Output flange of a gearless robot joint: a link bolts to one side, the motor's magnet drum and shaft to the other. z = 0 is the output face; mm.

- Link: four M4 on a 25 circle, entering 4; six M3 on 62, entering 3, one midway between two M4.
- Shaft: 17.18 diameter, with a 19.2 head from 0.1 to 1.5.
- Bearing: inner ring 17/21.2 starts at z = 7.4; nothing else of the bearing may be touched (shield bore 21.6).
- Steel drum: 69 outside, its end at z = 1, seat bore 66.8 up to 5.5, bore 66.2 above.
- 28 magnets, 6 wide, inner faces at radius 31.55, lower ends at 7.1; they must be spaced evenly.
- Fixed coils reach down to 5.85 between radii 19.5 and 30, and their links to 4.8 at radius 18. Their iron, 62.5 across, starts at 7.4.
- 500 N in any direction or 12 N m of tilt; 2.5 N m torque.
- 1,500 a year.

Stiffness within little height decides the shape. A 2.4 mm web joins the rim to a hub 32 mm across and 6.9 mm high, inside the coil links. The M4 holes sit in that hub. Each M3 hole gets a 6 mm boss up to 5.3, which stays 0.55 mm below the coils.

All ten holes are blind. The tap runs past the full thread and the drill past the tap, to 6.1 mm for M4 and 4.5 mm for M3. That leaves 0.8 mm of floor, and a screw that is too long jams in the run-out. The holes must be finished with a flat-ended cutter: a 118° drill point would reach 1 mm deeper at M4 and break through the hub, and 0.75 mm deeper at M3, which leaves next to nothing.

A 20.4 mm land at 7.4 bears on the inner ring only. The 66.76 mm spigot centres the drum on a 1 mm flange, with room for adhesive. Above it, a comb with 6.1 mm slots spaces the magnets and supports their ends.

It is 6061, light and easily tapped. Spigot, land and shaft bore are turned in one chucking so the rotor runs true; recess, comb and holes are milled.

The part in CadQuery (millimetres):

```python
"""Rotor plate. z = 0 is the output face."""

import cadquery as cq

BODY_D = 69
EDGE = 0.3  # broken edges and small lead-ins
LEAD_IN = 0.5
M3 = (3, 0.5)
M4 = (4, 0.7)
INNER_PCD, INNER_COUNT, INNER_DEPTH = 25, 4, 4
OUTER_PCD, OUTER_COUNT, OUTER_DEPTH = 62, 6, 3
TAP_LEAD = 1.5  # pitches that the tap goes past the full thread, and the drill past the tap; a screw that is too long jams there, off the floor
INNER_ANGLE = 45
MOUTH = 0.2  # chamfer of a tapped hole
LOWER_BEARING_Z = 7.4
LAND_D = 20.4  # bears on the inner ring
POLES = 28
MAGNET_Z = 7.1
DRUM_SEAT = 66.8
DRUM_PLAY = 0.04
FLANGE_T, WEB_T, RIM_H, RIM_BOSS_D, HUB_D, HUB_H = 1, 2.4, 5.3, 6, 32, 6.9  # the web leads the outer holes' load to the hub
COMB_BORE, COMB_D, COMB_H, COMB_SLOT = 63.2, 65.2, 8, 6.1  # spaces the magnets
HEAD_RECESS = 19.3
HEAD_Z = 1.5
HUB_BORE = 17.2
CORNER_R = 3


def tap_drill(thread):
    return thread[0] - thread[1]


def blind_depths(thread, full):
    """How deep tap and drill go for that length of full thread."""
    return full + TAP_LEAD * thread[1], full + 2 * TAP_LEAD * thread[1]


def rims(part, *places):
    """The circular edges at each (diameter, height)."""
    return part.edges("%CIRCLE").filter(
        lambda e: any(abs(2 * e.radius() - d) < 1e-3 and abs(e.Center().z - z) < 1e-3 for d, z in places)
    )


def plate_room():
    """The rotor plate's recess, less a boss round each outer hole."""
    return (
        cq.Sketch()
        .circle(COMB_BORE / 2)
        .parray(OUTER_PCD / 2, 0, 360, OUTER_COUNT)
        .circle(RIM_BOSS_D / 2, mode="s")
        .reset()
        .vertices()
        .fillet(CORNER_R)
    )


OUTPUT_HOLES = [(M4, INNER_PCD, INNER_COUNT, INNER_ANGLE, *blind_depths(M4, INNER_DEPTH)), (M3, OUTER_PCD, OUTER_COUNT, 0, *blind_depths(M3, OUTER_DEPTH))]

spigot_d = DRUM_SEAT - DRUM_PLAY
recess = cq.Workplane("XY", origin=(0, 0, WEB_T)).placeSketch(plate_room()).extrude(COMB_H)
plate = (
    cq.Workplane("XY")
    .circle(BODY_D / 2)
    .extrude(FLANGE_T)
    .union(cq.Workplane("XY").circle(spigot_d / 2).extrude(RIM_H))
    .union(cq.Workplane("XY").circle(COMB_D / 2).extrude(COMB_H))
    .cut(cq.Workplane("XY", origin=(0, 0, RIM_H)).circle(COMB_BORE / 2).extrude(COMB_H))
    .cut(recess)
    .union(cq.Workplane("XY").circle(HUB_D / 2).extrude(HUB_H))
    .union(cq.Workplane("XY").circle(LAND_D / 2).extrude(LOWER_BEARING_Z))
    .cut(cq.Workplane("XY").circle(HUB_BORE / 2).extrude(COMB_H))
    .cut(cq.Workplane("XY").circle(HEAD_RECESS / 2).extrude(HEAD_Z))
)
plate = rims(plate, (BODY_D, 0)).chamfer(LEAD_IN)
plate = rims(plate, (spigot_d, RIM_H), (HUB_BORE, HEAD_Z)).chamfer(EDGE)
plate = plate.cut(
    cq.Workplane("XY", origin=(0, 0, MAGNET_Z))
    .polarArray(COMB_BORE / 2, 0, 360, POLES)
    .rect(COMB_SLOT, COMB_SLOT)
    .extrude(COMB_H - MAGNET_Z)
)
for thread, pcd, count, angle, tapped, drilled in OUTPUT_HOLES:
    plate = (
        plate.faces("<Z")
        .workplane(origin=(0, 0, 0))
        .polarArray(pcd / 2, angle, 360, count)
        .hole(tap_drill(thread), drilled)
        .faces("<Z")
        .workplane(origin=(0, 0, 0))
        .polarArray(pcd / 2, angle, 360, count)
        .cskHole(thread[0], thread[0] + 2 * MOUTH, 90, depth=tapped)
    )

result = plate
```
